- What it does: holds the rear eye of the air cylinder that raises a manipulator's boom.
- Support: two lugs, each 8 mm thick with a 20 mm hole, 40 mm apart inside. They are 56 mm over their outer faces and must not be squeezed together.
- Eye: a ball with a 20 mm bore, 25 mm wide, midway between the lugs. Loose spacers fill the rest.
- The cylinder swings through 63° on each full lift; the ball's own lining takes that motion.
- Load: up to 6.7 kN across the pin, on every lift.
- Service: the cylinder is exchanged with spanners between hires, and vibration must not loosen the pin.
- Damp air and cement dust.
- One per machine, 300 machines a year.

With 6.7 kN at mid-span and lug centres 48 mm apart, the pin bends with at most 80 N m. On 20 mm that is about 103 MPa, which C45 bears without hardening. The ball takes the swing, so the shank needs no ground surface either. Zinc plating keeps it removable.

It is turned from 27 mm hexagon bar, so the 8 mm head is there from the start and takes a spanner. The shank is 19.95 mm, a sliding fit in lugs and ball.

The shank is 57.5 mm long, 1.5 mm more than the lugs are nominally wide, and then steps down to M16. The washer lands on that step, so that tightening the nut clamps the pin and not the lugs. A 56 mm shank wouldn't ensure this: it leaves no play, and rolled steel and welding can make the lugs 1 mm wider. The washer then meets the lug first, and the nut squeezes the lugs together by that much. With 57.5 mm even that pair keeps 0.5 mm of play; the play along the pin does no harm.

The threaded end is 25 mm long: a 3 mm washer, a 19.6 mm locknut with a nylon insert, and about 2 mm to spare. A 4 mm relief behind the thread lets the nut run up fully.

The model, in CadQuery:

```python
"""Cylinder pin."""

from math import cos, radians, tan
import cadquery as cq

POST_TUBE = (40, 40, 5, 6)  # w, h, wall, r
PLATE = 8
RUN = 0.05
END_PLAY = 1.5  # welded lugs can come out 1 mm wider, and the washer must still land on the shank's step
LEAD, RELIEF_L, RELIEF_DEPTH = 1, 4, 0.8  # lead-in chamfer; length of a thread's relief, and its depth in pitches
M16 = (16, 2)  # d, pitch
WASHERS = {8: (8.4, 16, 1.6), 12: (13, 24, 2.5), 16: (17, 30, 3), 20: (21, 37, 3)}  # ISO 7089: bore, outside, thickness
LOCKNUTS = {12: (18, 10.8, 14.4), 16: (24, 14.8, 19.6), 20: (30, 18, 24)}  # ISO 7040: across flats, hexagon, height
RAM_PIN = (20, POST_TUBE[0] + 2 * PLATE + END_PLAY, M16, 27, 8, RUN)  # d, grip, thread, flats, head, play


def half_section(*points):
    """The (radius, z) outline of a round piece."""
    return cq.Workplane("XZ").polyline(points).close()


def hexagon(flats, z=0):
    return cq.Workplane("XY", origin=(0, 0, z)).polygon(6, flats / cos(radians(30)))


def corner_chamfer(flats, z, way):
    """What a 30 degree chamfer takes off a hexagon's corners at its top (way 1) or bottom (way -1)."""
    return half_section((flats * 0.48, z), (flats * 0.68, z), (flats * 0.68, z - way * flats * 0.2 * tan(radians(30))))


def thread_length(thread_d):
    """Washer, locknut and two spare millimetres."""
    return round(WASHERS[thread_d][2] + LOCKNUTS[thread_d][2] + 2)


d, grip, (thread_d, pitch), flats, head, play = RAM_PIN

shank, nose = (d - play) / 2, thread_d / 2
relief, groove, tip = nose - RELIEF_DEPTH * pitch, -grip - RELIEF_L, -grip - thread_length(thread_d)

part = hexagon(flats).extrude(head)
part = part.cut(corner_chamfer(flats, head, 1).revolve(360, (0, 0, 0), (0, 1, 0)))
part = part.union(
    half_section((0, 0), (0, tip), (nose - 0.75 * pitch, tip), (nose, tip + 0.75 * pitch), (nose, groove), (relief, groove), (relief, -grip),
                 (shank - LEAD / 2, -grip), (shank, LEAD / 2 - grip), (shank, 0))
    .revolve(360, (0, 0, 0), (0, 1, 0))
)

result = part
```
